The removable lower end of an air-displacement pipette. Heights from its lower end.
- Disposable tip: its socket fits a taper of 4.75 mm at height 0, widening 0.07 mm per mm; seats 7 mm deep, airtight, pushed on with up to 50 N.
- Piston, 5 mm: its end works between heights 46.5 and 64.5. A stop is needed at 45.5.
- Seal: O-ring 6 × 1.5 at height 68, on a 6 mm lip, to be squeezed 15 to 25 %. Above it a spring, 8.7 mm outside.
- Bush: closes the spring's room. Spigot 9.14 mm, flange M14 × 1 and 2.7 mm thick, underside at 77.5.
- Housing tube above the bush: male M14 × 1, thread from 81.6 up. Undone by hand.
- A sleeve slides outside; bore 5.8 mm at height 8, 8.6 at 50, 13.8 at 68, 19.4 at 82.
- Autoclaved at 121 °C. 20,000 a year.

Taper, cylinder and thread must keep their size through repeated steam at 121 °C, with a tip wedged on. PPS with 40 % glass does, and it moulds accurately.

**Outside.** The taper follows the tip's socket for 10 mm, with a rounded end to find the tip. It is moulded in a one-piece cavity, since a parting line there would leak. Twelve ribs on the socket give fingers a hold.

**Bore.** Above the hole at the tip, everything widens upward so that one stepped core can leave, unscrewing from the thread; a short pin forms the 1.2 to 1.4 mm hole at the tip. The air passage stays narrow, 3 to 3.8 mm, to keep the air cushion small. The shoulder at 45.5 is the piston's stop. The cylinder, 5.5 to 5.9 mm, leaves the piston at least 0.25 mm a side.

**Seal seat.** About 8.37 mm, which squeezes the ring by (1.5 − 1.18) / 1.5 = 21 %.

**Walls.** Mostly 1 to 1.5 mm. At the foot of the passage, the smallest section, 50 N gives about 3.2 MPa.

CAD program (FreeCAD, mm):

```python
"""Tip cone."""

import FreeCAD as App
import Part
from FreeCAD import Vector

PISTON_D = 5
FLOOR_Z = 45.5
SEAL_Z = 68
SEAL_BORE = 8.35
SPRING_BORE = 9.1
CONE_TOP = 77.5
CONE_FLOOR = 1.5
THREAD_D = 14
SOCKET_H = 8.7
LEAD_IN = 0.6
TIP_D, TIP_TAPER, TIP_L = 4.75, 0.07, 10  # tip cone 200


def spin(*profile):
    """Revolves an outline of (r, z) about Z."""
    points = [Vector(r, 0, z) for r, z in profile]
    face = Part.Face(Part.makePolygon(points + points[:1]))
    return face.revolve(Vector(0, 0, 0), Vector(0, 0, 1), 360)


r, cup, rim = TIP_D / 2, CONE_TOP - CONE_FLOOR, CONE_TOP + SOCKET_H
cone = spin((0, 0), (r, 0), (r + TIP_TAPER * TIP_L / 2, TIP_L), (2.95, 28), (3.7, FLOOR_Z - 1), (4.15, 58), (5.35, SEAL_Z - 2), (5.75, SEAL_Z + 2), (5.9, cup - 1), (6.8, cup),
            (8.2, cup), (8.3, rim), (0, rim))
cone = cone.makeFillet(1.7, [e for e in cone.Edges if e.BoundBox.ZMax < 0.1 and isinstance(e.Curve, Part.Circle)])

rib = Part.makeCone(0.55, 0.7, rim - cup, Vector(-7.9, 0, cup))  # finger ribs
ribs = [rib.rotated(Vector(0, 0, 0), Vector(0, 0, 1), i * 30) for i in range(12)]
cone = cone.fuse(ribs).removeSplitter()

bore = spin((0, 0), (0.7, 0), (0.6, 8), (1.5, 9), (1.9, FLOOR_Z), (PISTON_D / 2 + 0.25, FLOOR_Z), (PISTON_D / 2 + 0.46, SEAL_Z - 1.7),
            (SEAL_BORE / 2, SEAL_Z - 0.6), (SEAL_BORE / 2 + 0.02, SEAL_Z + 0.8), (SPRING_BORE / 2, SEAL_Z + 1.4), (SPRING_BORE / 2 + 0.1, CONE_TOP - 0.4), (SPRING_BORE / 2 + 0.4, CONE_TOP),
            (THREAD_D / 2, CONE_TOP), (THREAD_D / 2, rim - LEAD_IN), (THREAD_D / 2 + 0.35, rim), (0, rim))

result = cone.cut(bore)
Part.show(result)
```
